An ultrasonic module must stand upright at the front of a robot car's 2.5 mm deck and survive a 10 N knock from the front at its top edge; 10,000 a year. From the mid-plane, the deck's top and the module's back face, the deck has a slot 20.8 mm wide from 4.8 mm ahead to 4.4 mm behind, and holes for two 2.2 mm screws from below, 4.6 mm either side and 9.9 mm behind; lead slots begin 14.8 mm behind. The module's board is 52.5 × 25.5 × 1.6 mm, with 1.8 mm holes 24.45 mm either side, 1.8 mm above its lower edge, and a smaller module has them 20 mm either side. A plug, 10.16 × 2.54 × 14 mm with a 1.2 mm rib on its back, comes up through an 11.6 mm wide notch behind the slot onto pins 4 mm behind the board.

The plug has to come up under the board, so the foot is a hollow ABS block round a keyed passage. The key slot takes the plug's rib, so it goes in one way only. A spigot drops into the deck's slot, and two screws from below enter bosses in the tail, which ends 14.4 mm behind the board, just clear of the lead slots.

The board stands on the block, 6.4 mm above the deck, against two arms 3.4 mm thick. Each arm has two 2.2 mm clearance holes, one for each size of module, and the screws bite into the board's own holes.

A knock of 10 N at the top brings 10 × 25.5 = 255 N·mm. Two buttresses, 16 mm high, 10 mm deep and 2.1 mm thick, stand beside the pins and carry it at 255/69 = 3.7 MPa at the root. They taper to 2 mm deep at the top, where the board, held by its screws 1.8 mm up, bears on them with 10 × 23.7/14.2 = 16.7 N. The worst place is some 3.5 mm lower, where they are 3.9 mm deep and 1.8 mm thick: 58/9 = 6.4 MPa, far below the 40 MPa or so at which ABS yields.

The mould parts under the arms; one core forms the plug's way and a slide the four holes.

The model, in FreeCAD:

```python
"""Ranger foot.

x runs across from the mid-plane, y to the rear, z up; the deck's top is at z = 51, the module's back face at y = -65.4.
"""

import math
import FreeCAD as App
import Part
from FreeCAD import Vector

DRAFT = 0.6
PITCH = 2.54  # the module's pins and their plug: 0.1 inch grid
PILOT_22 = 1.8
DECK_T = 2.5
DECK_TOP = 51
DECK_Z = DECK_TOP - DECK_T
FOOT_SLOT = (-10.4, 10.4, -70.2, -61)
RANGER_W = 52.5
RANGER_T = 1.6
RANGER_FACE = -67
RANGER_Z = 57.4
RANGER_HOLE_IN = 1.8
HEADER_BACK = RANGER_T + PITCH + 1.5
FOOT_W, FOOT_END, FOOT_SCREW_X, FOOT_SCREW_Y = 16, -51, 4.6, -55.5  # its tail and screws
ARM_T, ARM_Z, ARM_TOP, BUTTRESS_H, BUTTRESS_L = 3.4, 56.6, 66, 16, 10  # behind the ranger
RANGER_SCREW_X = RANGER_W / 2 - RANGER_HOLE_IN
RANGER_SCREW_CLEAR = 2.2
SMALL_RANGER_PITCH = 40  # the arms also have the holes of the 45 x 20 HC-SR04
PLUG_PLAY = 0.15
PLUG_KEY = 1.2


def outline(x0, x1, y0, y1, z, r=0):
    """A rectangular wire at height z, its corners rounded by r."""
    if not r:
        return Part.makePolygon([Vector(x0, y0, z), Vector(x1, y0, z), Vector(x1, y1, z), Vector(x0, y1, z), Vector(x0, y0, z)])
    centres = [(x1 - r, y1 - r), (x0 + r, y1 - r), (x0 + r, y0 + r), (x1 - r, y0 + r)]
    arcs = [Part.makeCircle(r, Vector(x, y, z), Vector(0, 0, 1), 90 * i, 90 * i + 90) for i, (x, y) in enumerate(centres)]
    edges = []
    for i, arc in enumerate(arcs):
        edges += [Part.makeLine(arcs[i - 1].Vertexes[-1].Point, arc.Vertexes[0].Point), arc]
    return Part.Wire(edges)


def rib(x0, x1, y0, y1, z0, z1, r=0, draft=DRAFT):
    """A drafted rectangular wall, pad or pocket, with its full size at z0."""
    x0, x1 = min(x0, x1), max(x0, x1)
    d = abs(z1 - z0) * math.tan(math.radians(draft))
    base = outline(x0, x1, y0, y1, z0, r)
    end = outline(x0 + d, x1 - d, y0 + d, y1 - d, z1, r - d if r else 0)
    return Part.makeLoft([base, end], True, True)


def boss(x, y, d, z0, z1, draft=DRAFT):
    """A drafted round boss or cored hole, d across at z0."""
    radii = [d / 2, d / 2 - abs(z1 - z0) * math.tan(math.radians(draft))]
    if z1 < z0:
        radii.reverse()
    return Part.makeCone(radii[0], radii[1], abs(z1 - z0), Vector(x, y, min(z0, z1)))


ARM_HOLES = [(side * x, RANGER_Z + RANGER_HOLE_IN) for side in (-1, 1) for x in (SMALL_RANGER_PITCH / 2, RANGER_SCREW_X)]

half, front, wall = FOOT_W / 2, FOOT_SLOT[2], 1.5
back, pins = RANGER_FACE + RANGER_T, RANGER_FACE + HEADER_BACK
span, room = 2 * PITCH + PLUG_PLAY, PITCH / 2 + PLUG_PLAY

foot = rib(-half, half, front, FOOT_END, ARM_Z, RANGER_Z, r=0.8)
foot = foot.makeFillet(0.5, [e for e in foot.Edges if e.CenterOfMass.z > RANGER_Z - 0.01])
foot = foot.fuse(rib(-half, half, front, FOOT_END, ARM_Z, DECK_TOP, r=0.8))
foot = foot.fuse(rib(-half + 0.1, half - 0.1, front + 0.1, FOOT_SLOT[3] - 0.1, DECK_TOP, DECK_Z + 0.1, r=0.8))
foot = foot.removeSplitter()
foot = foot.cut(rib(-half + wall, half - wall, front + wall, pins - room - wall, DECK_Z, RANGER_Z - wall, r=0.5))
foot = foot.cut(rib(-half + wall, half - wall, pins + room + PLUG_KEY + 1, FOOT_END - wall, DECK_TOP, RANGER_Z - wall, r=0.5))
for side in (-1, 1):
    foot = foot.fuse(boss(side * FOOT_SCREW_X, FOOT_SCREW_Y, 4.8, RANGER_Z - wall, DECK_TOP)).removeSplitter()
    foot = foot.cut(boss(side * FOOT_SCREW_X, FOOT_SCREW_Y, PILOT_22, DECK_TOP, RANGER_Z - 1, draft=0.5))

# The ranger stands on the foot, its header between two buttresses, and is screwed to two arms
for side in (-1, 1):
    foot = foot.fuse(rib(side * (span + 0.1), side * (RANGER_SCREW_X + 2), back, back + ARM_T, ARM_Z, ARM_TOP)).removeSplitter()
    foot = foot.fuse(rib(side * (span + 0.1), side * (half - 0.6), back, back + BUTTRESS_L, RANGER_Z, RANGER_Z + BUTTRESS_H)).removeSplitter()
slope = Part.makePolygon([
    Vector(-half, back + 2, RANGER_Z + BUTTRESS_H),
    Vector(-half, back + BUTTRESS_L, RANGER_Z + 2),
    Vector(-half, back + BUTTRESS_L, RANGER_Z + BUTTRESS_H),
    Vector(-half, back + 2, RANGER_Z + BUTTRESS_H),
])
foot = foot.cut(Part.Face(slope).extrude(Vector(2 * half, 0, 0)))
for x, z in ARM_HOLES:
    foot = foot.cut(Part.makeCylinder(RANGER_SCREW_CLEAR / 2, ARM_T + 2, Vector(x, back - 1, z), Vector(0, 1, 0)))

# Keyed way for its plug
foot = foot.cut(rib(-span - 0.1, span + 0.1, pins - room - 0.1, pins + room + 0.1, DECK_Z, RANGER_Z))
foot = foot.cut(rib(-PLUG_KEY / 2 - 0.25, PLUG_KEY / 2 + 0.25, pins, pins + room + PLUG_KEY + 0.1, DECK_Z, RANGER_Z))
foot = foot.cut(rib(-span - 0.6, span + 0.6, pins - room - 0.6, pins + room + 0.6, DECK_Z, DECK_Z + 0.7, draft=40))

result = foot.removeSplitter()
Part.show(result)
```
